We need the middle of a twin gearbox, alike on both sides. Datum: wheel axle on the centre plane; x rear, y up, z outboard, in mm.

Each side holds:
- an axle at (0, 0) ending at z = 1.1, in a flanged bush, body 5.06 x 2.2, flange on z = 6
- a fixed shaft, 3.5 x 24.5, at (9.6, 7.2), from z = 1
- on it a crown gear, radius 9.2, back at z = 7.05, pushed inward at its rear edge with about 1 N
- gears of radius 9.4 on both shafts from z = 9.8
- a motor from x = 24.2 to 49.2, axis y = 7.2, z = 11.1, 20 wide, 15 over top and bottom flats, with end bosses 6 x 1.6 (front) and 10 x 2.3.

A cover at z = 25.6 has 2.3 holes at (-11.5, 14.2), (20.8, -7). Its 2.9 tapping screws enter at z = 22.6, at (±11.5, -6.5), (20.8, 14.2).

A support cup starts at x = 51, below y = -0.5. Tools open along z only. 1,000 a year.

Two gear trains back to back suggest one ABS moulding: a 2 mm wall with the same posts and ribs on both faces. It draws along z, most of it with 0.5° of draft, so a plain two-part tool makes it. For that the cradle ribs end at y = 0. If they ran down level with the motor's flat, to y = -0.3, the lower corner of the rear one would overhang the cut-back corner of the wall by 0.2 mm on each face, and the steel between the two overhangs would be trapped.

The wall itself is the end stop for both axles and fixed shafts. A 7.6 mm boss seats each bush at z = 6. A 6.4 mm boss holds the fixed shaft in a 3.55 mm hole and ends 0.05 mm behind the crown gear. A 1.2 mm rib of the same height runs out to the gear's rear edge, because a boss alone would let the rim tip away from its pinion.

Each motor drops into two cradle ribs with U-shaped seats open outboard. Two more ribs hold its flats with about 0.1 mm a side, so the can can't turn. The screw posts are 6.4 mm with 2.3 mm pilot holes, and two 2.2 mm pegs locate the cover. The lower rear corner is cut back 3 mm; left square, it would touch the support cup.

The part in build123d (millimetres):

```python
"""Centre frame. The wall between the two gear trains, with the posts, bosses and motor cradles of both sides. Axles and cross shafts stop on it."""

from build123d import *

DRAFT = 0.5
CROWN_PLAY = 0.05
CROWN_OUT_R = 9.2
CROWN_DISC_T = 1.3
CROWN_ROOT_DEPTH = 2.75
AXLE_BORE = 3.5
CROSS_HOLE_D = 3.55
EYELET_SEAT_D = 5
EYELET_L = 2.2
CHAMFER = 0.3
MOTOR_FLATS = 15
MOTOR_L = 25
MOTOR_NOSE_D = 6
MOTOR_TAIL_D = 10
MOTOR_X, MOTOR_Y, MOTOR_PLAY = 24.2, 11.1, 0.1
CROSS = (9.6, 7.2)  # 12 from the axle
CASE_FRONT, CASE_STEP, CASE_REAR, CASE_LOW, CASE_HIGH, CASE_R = -15, 24.5, 50.8, -10, 17.6, 2
FRAME_HALF = 1
WALL_IN = 25.6
WALL_T = 1.6
RIB_T = 1.5
CASTER_RELIEF = 3
LOW_SCREWS = ((-11.5, -6.5), (11.5, -6.5))  # a screw on each side of the axle holds the case when a wheel is pulled off
SCREW_POSTS, SCREW_POST_D, SCREW_BOSS_L = (*LOW_SCREWS, (20.8, 14.2)), 6.4, 3
PILOT_D = 2.3
PEG_POSTS = ((-11.5, 14.2), (20.8, -7))
PEG_POST_D = 3.6
PEG_D = 2.2
AXLE_BOSS_D, AXLE_BOSS_END, CROSS_BOSS_D, THRUST_RIB_T = 7.6, 6, 6.4, 1.2
CRADLE_H = 13.5
CRADLE_RIB_X = 35
CRADLE_RIB_L = 14
CROWN_AT = MOTOR_Y - CROWN_ROOT_DEPTH - CROWN_DISC_T
ON_FLOOR = (Align.CENTER, Align.CENTER, Align.MIN)
HANGING = (Align.CENTER, Align.CENTER, Align.MAX)


def lead_in(bore, z=0.0, way=1, depth=CHAMFER, wider=CHAMFER):
    """The cone at the mouth of a bore that runs from z along way."""
    return Solid.make_cone(bore / 2 + wider, bore / 2, depth, Plane((0, 0, z), z_dir=(0, 0, way)))


CRADLES = ((MOTOR_X - MOTOR_PLAY - RIB_T / 2, MOTOR_NOSE_D), (MOTOR_X + MOTOR_L + MOTOR_PLAY + RIB_T / 2, MOTOR_TAIL_D))

flat = MOTOR_FLATS / 2 + MOTOR_PLAY / 2 + RIB_T / 2
low, high = CROSS[1] - flat - RIB_T, CROSS[1] + flat + RIB_T
face = Plane.XY.offset(FRAME_HALF)
with BuildPart() as frame:
    with BuildSketch() as wall:
        Polygon((CASE_FRONT, CASE_LOW), (CASE_STEP, CASE_LOW), (CASE_STEP, low), (CASE_REAR + 0.5 - CASTER_RELIEF, low),
                (CASE_REAR + 0.5, low + CASTER_RELIEF), (CASE_REAR + 0.5, high), (CASE_STEP + 3, high), (CASE_STEP, CASE_HIGH), (CASE_FRONT, CASE_HIGH), align=None)
        fillet(wall.vertices(), CASE_R / 2)
    extrude(amount=FRAME_HALF)
    with BuildSketch(face):
        Circle(AXLE_BOSS_D / 2)
    extrude(amount=AXLE_BOSS_END - FRAME_HALF, taper=DRAFT)
    with BuildSketch(face):
        with Locations(CROSS):
            Circle(CROSS_BOSS_D / 2)
    extrude(amount=CROWN_AT - CROWN_PLAY - FRAME_HALF, taper=DRAFT)
    with BuildSketch(face):  # backs the crown gear where the pinion pushes on it
        with Locations((CROSS[0] + CROWN_OUT_R, CROSS[1])):
            Rectangle(CROWN_OUT_R, THRUST_RIB_T, align=(Align.MAX, Align.CENTER))
    extrude(amount=CROWN_AT - CROWN_PLAY - FRAME_HALF, taper=DRAFT)
    with BuildSketch(face):
        with Locations(*SCREW_POSTS):
            Circle(SCREW_POST_D / 2)
    extrude(amount=WALL_IN - SCREW_BOSS_L - FRAME_HALF, taper=DRAFT)
    with BuildSketch(face):
        with Locations(*PEG_POSTS):
            Circle(PEG_POST_D / 2)
    extrude(amount=WALL_IN - FRAME_HALF, taper=DRAFT)
    with Locations(*[(x, y, WALL_IN) for x, y in PEG_POSTS]):
        Cylinder(PEG_D / 2, WALL_T, align=ON_FLOOR)
    chamfer(frame.edges().group_by(Axis.Z)[-1], CHAMFER)
    with BuildSketch(face):
        with Locations(*[(x, CROSS[1]) for x, _ in CRADLES]):
            Rectangle(RIB_T, 2 * CROSS[1])  # down to y = 0; level with the motor's flat, the rear one would overhang the wall's cut-back corner
        with Locations((CRADLE_RIB_X, CROSS[1] - flat), (CRADLE_RIB_X, CROSS[1] + flat)):
            Rectangle(CRADLE_RIB_L, RIB_T)
    extrude(amount=CRADLE_H - FRAME_HALF, taper=DRAFT)
    for x, boss_d in CRADLES:
        seat_r = (boss_d + MOTOR_PLAY) / 2
        with BuildSketch(Plane.YZ.offset(x)):
            with Locations((CROSS[1], MOTOR_Y)):
                Circle(seat_r)
                Polygon((-seat_r, 0), (seat_r, 0), (seat_r + CHAMFER, seat_r + 1), (-seat_r - CHAMFER, seat_r + 1), align=None)
        extrude(amount=RIB_T, both=True, mode=Mode.SUBTRACT)
    with BuildSketch(Plane.XY.offset(WALL_IN - SCREW_BOSS_L)):
        with Locations(*SCREW_POSTS):
            Circle(PILOT_D / 2)
    extrude(amount=SCREW_BOSS_L - WALL_IN, taper=DRAFT, mode=Mode.SUBTRACT)
    with Locations((0, 0, AXLE_BOSS_END)):
        Cylinder(EYELET_SEAT_D / 2, EYELET_L + CHAMFER, align=HANGING, mode=Mode.SUBTRACT)
    add(lead_in(EYELET_SEAT_D, AXLE_BOSS_END, -1), mode=Mode.SUBTRACT)
    with BuildSketch(face):
        Circle(AXLE_BORE / 2 + CHAMFER)
    extrude(amount=AXLE_BOSS_END, taper=-DRAFT, mode=Mode.SUBTRACT)
    with BuildSketch(face):
        with Locations(CROSS):
            Circle(CROSS_HOLE_D / 2)
    extrude(amount=CROWN_AT, taper=-DRAFT, mode=Mode.SUBTRACT)
    with Locations(CROSS):
        add(lead_in(CROSS_HOLE_D, CROWN_AT - CROWN_PLAY, -1), mode=Mode.SUBTRACT)
    mirror(about=Plane.XY)

result = frame.part
```
